Side wall of a mower's blade housing. Datum: the blade's axis at the deck's upper face; sizes in mm.

- Deck: 3 thick, with end lips whose inner faces are 299 before and behind the axis.
- Blade: 550 circle, cutting edge 58 down. ISO 5395 wants the wall at least 3 below the edge.
- The frame's side wall is 291 out. From 130 towards either end, bolt ends reach in to 274; from 240 rearward, ribs reach in to 266.
- The deck lifts past all these and sways about 5 on a bank.
- It must stop stones thrown by the blade, in wet grass.
- 1,000 a year.

Beside the blade there are only 16 mm between its circle, at 275, and the frame at 291. Near the ends the bolts and ribs leave less room, but there the blade is far away. So the wall follows the blade instead of running straight.

It is a 3 mm S235 strip, laser-cut and folded four times by about 21°. Its outer face lies at 283 for 90 mm either side of the axis and at 260 beyond 150. That leaves 5 mm inside to the blade's tips, 8 outside to the frame and 6 to the ribs.

It hangs from the deck's underside to 66 mm below the upper face, 8 below the cutting edge. The upper corners are nipped by 3 mm to clear the bends of the end lips. The wall has no holes: nothing is bolted to it, and through an open 9 mm hole stones of nearly 9 mm would fly out.

The model, in OpenSCAD:

```openscad
// Deck skirt. It is welded to the deck's top and to both lips.

$fn = 96;
eps = 0.01;

SIDES = [-1, 1];
DECK_T = 3;
DECK_HALF_L = 302;
DECK_HALF_W = 260;
DECK_BULGE = 283;  // the bulge clears the blade, and the side plates as the deck sways on a slope
BULGE_FLAT = 90;
BULGE_END = 150;
SKIRT_H = 66;

t = DECK_T;
end = DECK_HALF_L - DECK_T;
run_out = 10 * t;  // keeps the rounded ends of the outline clear of the skirt

DECK_EDGE = [
    [-end - run_out, DECK_HALF_W],
    [-BULGE_END, DECK_HALF_W],
    [-BULGE_FLAT, DECK_BULGE],
    [BULGE_FLAT, DECK_BULGE],
    [BULGE_END, DECK_HALF_W],
    [end + run_out, DECK_HALF_W]
];

// The area inside the skirt's outer face, with its bends rounded.
module outline() {
    offset(r = -t) offset(delta = t)
        offset(r = 2 * t) offset(delta = -2 * t)
            polygon(concat(DECK_EDGE, [[end + run_out, 0], [-end - run_out, 0]]));
}

// The section of a sheet t thick, bent to an inside radius of t.
module folded() {
    intersection() {
        difference() {
            outline();
            offset(delta = -t) outline();
        }
        translate([-end, DECK_HALF_W - 2 * t])
            square([2 * end, DECK_BULGE - DECK_HALF_W + 3 * t]);
    }
}

difference() {
    translate([0, 0, -SKIRT_H])
        linear_extrude(SKIRT_H - t)
            folded();

    // the top corner at each end
    for (e = SIDES)
        translate([0, DECK_HALF_W, 0])
            rotate([90, 0, 0])
                linear_extrude(2 * t + 2 * eps, center = true)
                    polygon([
                        [e * (end + eps), -t + eps],
                        [e * (end - t - eps), -t + eps],
                        [e * (end + eps), -2 * t - eps]
                    ]);
}
```
